Three leads pass from the inside of a robot's forearm into the room where a toothed belt runs. The torch cable moves on one side of the wall, the belt on the other.

What is needed is a seal for the hole that also keeps the leads apart and off its edge.

- Hole: round, 28 mm, through an aluminium wall, with about 10 mm of straight bore.
- Leads: one of 8 mm and two of 5 mm. In the belt's room the 5 mm pair goes off toward the wrist, the 8 mm lead to the side, roughly square to the pair.
- Nothing may stand out on the belt's side.
- Oil mist, rubber dust, 0 to 45 °C, constant small movements.
- One per robot, 400 robots a year.

The bore is deep enough to hold a plain disc, so no lips are needed and nothing stands out towards the belt. The disc is 28 mm across and 4 mm thick, cut from NBR sheet, which resists oil; a mould would add cost and no function. It is glued in.

The three holes are smaller than their leads, so that the rubber presses on them: 7.6 mm for the 8 mm lead and 4.7 mm for the 5 mm ones. In holes of the nominal size nothing would press, and a lead only 0.2 mm under size would leave a gap for oil mist and dust. A lead thicker than its hole spreads the slit through which it was laid in, and the bore, as wide as the disc, does not press it shut; so each slit is glued too. The holes sit in a triangle, so that the leads do not cross as they go off: the two 4.7 mm holes are 4 mm off the middle on the wrist's side, 14 mm apart, and the 7.6 mm hole is 5 mm off on the other side. This leaves at least 3.5 mm of rubber to the rim and over 5 mm between holes, enough to slit the disc to each hole and lay the leads in without tearing it.

CAD program (CadQuery, mm):

```python
"""Carrier grommet, drawn off the origin: the disc's middle is at x -2, y -690. The wrist lies toward -y, and the face at z 4 looks to the belt."""

import cadquery as cq

GROMMET_THICK = 4
LANES = {"J5": 8, "J6 power": 5, "J6 encoder": 5}  # diameter
LEAD_WAY_D, LEAD_WAY_AT, LEAD_WAY_LANES = 28, (-2, -690), {"J5": (-2, -685), "J6 power": (-9, -694), "J6 encoder": (5, -694)}  # into the belt room
LEAD_WAY_HOLES = {8: 7.6, 5: 4.7}  # by the lead's diameter: smaller, so that the rubber presses on it

outline = cq.Workplane("XY").moveTo(*LEAD_WAY_AT).circle(LEAD_WAY_D / 2)
for name, at in LEAD_WAY_LANES.items():
    outline = outline.moveTo(*at).circle(LEAD_WAY_HOLES[LANES[name]] / 2)

result = outline.extrude(GROMMET_THICK)
```
